Outer left wing, top surface, from the fold at x 380 to the tip piece at x 700.

The outside at x 380 runs through (y, z) = (383, 0), (403, 10.8), (425, 14.7), (455, 16.5), (491, 15.7), (528, 12.8), (563, 9.1), (596, 5.3), (638, 0.9). The leading edge is swept 27.5 deg, the trailing edge 7 deg, and heights shrink with the chord. The lower skin meets it at z 0.

The elevon's hinge axis starts at (404, 592) and runs outward, 9.6 deg aft, to x 700. The elevon's round nose has a radius of 5.6 there, 3.6 at the tip. Its linkage, 4.8 wide, works through the top 14.5 inboard of the axis's start, from 46 ahead of the axis to 7 behind.

The outer wing lifts up to 30 N. Expect -10 to +40 °C and damp grass. 150 a year; no laminating.

The surface is shallow and open, with no undercut, so ABS sheet can be vacuum-formed over a simple plug and then routed to its outline. At a 1 mm wall the piece weighs about 0.048 m² x 1.05 kg/m² = 50 g.

The inner edge stops 0.3 mm outside the fold, so that the wing can close without rubbing. The lower edge stands 0.09 mm above the chord plane, which leaves half the seam's adhesive to each skin.

Over the elevon the skin ends 3.4 mm ahead of the hinge axis and covers the front of the round nose. A strip inboard of the elevon runs on to the trailing edge. The inner corner of the cut-out is rounded to 1.6 mm, because a sharp corner in ABS starts cracks. The linkage gets a slot of 7 x 55 mm, about 1 mm free on each side.

CAD program (CadQuery, mm):

```python
"""Left upper skin."""

import math
import cadquery as cq

ROOT_NOSE, ROOT_TAIL = 383, 638  # leading edge y, trailing edge y at the joint
EDGE = 0.9  # half the trailing edge's thickness
CHORD_STATIONS = (0, 0.001, 0.02, 0.07, 0.16, 0.28, 0.42, 0.57, 0.71, 0.83, 0.93, 1)  # shares of the chord
TOP = (0, 3, 6, 11, 15, 17, 16, 13, 9, 5.5, 2.5, EDGE)  # heights over the chord plane at the joint
SWEEP, TAIL_SWEEP = 27.5, 7  # of the outer wing's leading and trailing edge
JOINT_X = 380
SKIN_END_X = 700
JOINT_GAP = 0.3  # on each side of the fold
WALL = 1.0
SKIN_GLUE = 0.09
HULL_FLOOR = 20
ELEVON_X = 404
ELEVON_Y = 592
HINGE_SWEEP = 9.6
ELEVON_GAP = 0.8
LIP = 3.4
LINK_X = -14.5


def fair(rows, t):
    """The cubic B-spline over rows, at t from 0 to 1."""
    spans = len(rows) - 3
    k = min(max(int(t * spans), 0), spans - 1)
    knot = lambda i: min(max(i - 3, 0), spans) / spans
    d = list(rows[k:k + 4])
    for r in (1, 2, 3):
        for j in range(3, r - 1, -1):
            a = (t - knot(k + j)) / (knot(k + j + 4 - r) - knot(k + j))
            d[j] = [p + a * (q - p) for p, q in zip(d[j - 1], d[j])]
    return d[3]


def steps(start, end, count):
    return [start + (end - start) * k / count for k in range(count + 1)]


def station(x):
    """The net of the section at x. Outside the joint the wing tapers straight."""
    out = x - JOINT_X
    nose = ROOT_NOSE + out * math.tan(math.radians(SWEEP))
    tail = ROOT_TAIL + out * math.tan(math.radians(TAIL_SWEEP))
    scale = (tail - nose) / (ROOT_TAIL - ROOT_NOSE)
    return [(nose + s * (tail - nose), z * scale) for s, z in zip(CHORD_STATIONS, TOP)]


def skin_point(x, v, depth=0):
    """The point of the section at x (v: 0 at the nose, 1 at the tail) that lies depth inside the skin."""
    y, z = fair(station(x), v)
    if depth:
        along = [(q - p) / 1e-4 for p, q in zip((y, z), fair(station(x), v + 1e-4))]
        span = cq.Vector(1, *((q - p) / 0.1 for p, q in zip(fair(station(x - 0.05), v), fair(station(x + 0.05), v))))
        normal = span.cross(cq.Vector(0, *along)).normalized()
        y, z = y - depth * (normal.y - span.y * normal.x), z - depth * (normal.z - span.z * normal.x)
    return cq.Vector(x, y, z)


def closed(curve, *corners):
    ends = [curve.endPoint(), *corners, curve.startPoint()]
    return cq.Wire.assembleEdges([curve, *(cq.Edge.makeLine(a, b) for a, b in zip(ends, ends[1:]))])


def hull(depth, zone):
    """All of a zone that lies more than depth inside the upper skin; it runs on past the chord plane, an inner one also past the tail."""
    vs = [-0.012 - depth / 400, *steps(0, 1, 27), *([1.012 + depth / 400] if depth else [])]
    floor = -(HULL_FLOOR + depth)
    sections = []
    for x in zone:
        points = [skin_point(x, v, depth) for v in vs]
        curve = cq.Edge.makeSpline(points, parameters=vs)
        sections.append(closed(curve, cq.Vector(x, points[-1].y, floor), cq.Vector(x, points[0].y, floor)))
    return cq.Workplane(obj=cq.Solid.makeLoft(sections))


OUTER = (JOINT_X + 0.1, SKIN_END_X + 4)

hinge = cq.Plane(
    origin=(ELEVON_X, ELEVON_Y, 0),
    xDir=(math.cos(math.radians(HINGE_SWEEP)), math.sin(math.radians(HINGE_SWEEP)), 0),
    normal=(0, 0, 1),
)

elevon_cutout = (
    cq.Workplane(hinge)
    .center(-50, -LIP)
    .rect(380, 70, centered=False)
    .extrude(30, both=True)
    .intersect(
        cq.Workplane("XY")
        .box(400, 800, 80, centered=(False, False, True))
        .translate((ELEVON_X - ELEVON_GAP, 0, 0))
    )
    .edges("|Z").edges("<Y").fillet(1.6)
)

link_slot = (
    cq.Workplane(hinge)
    .center(LINK_X, -19.5)
    .rect(7, 55)
    .extrude(30, both=True)
    .edges("|Z").fillet(2)
)

result = (
    cq.Workplane("XY")
    .box(SKIN_END_X - JOINT_X - JOINT_GAP, 350, 30, centered=False)
    .translate((JOINT_X + JOINT_GAP, 350, SKIN_GLUE))
    .intersect(hull(0, OUTER))
    .cut(hull(WALL, OUTER))
    .cut(elevon_cutout)
    .cut(link_slot)
)
```
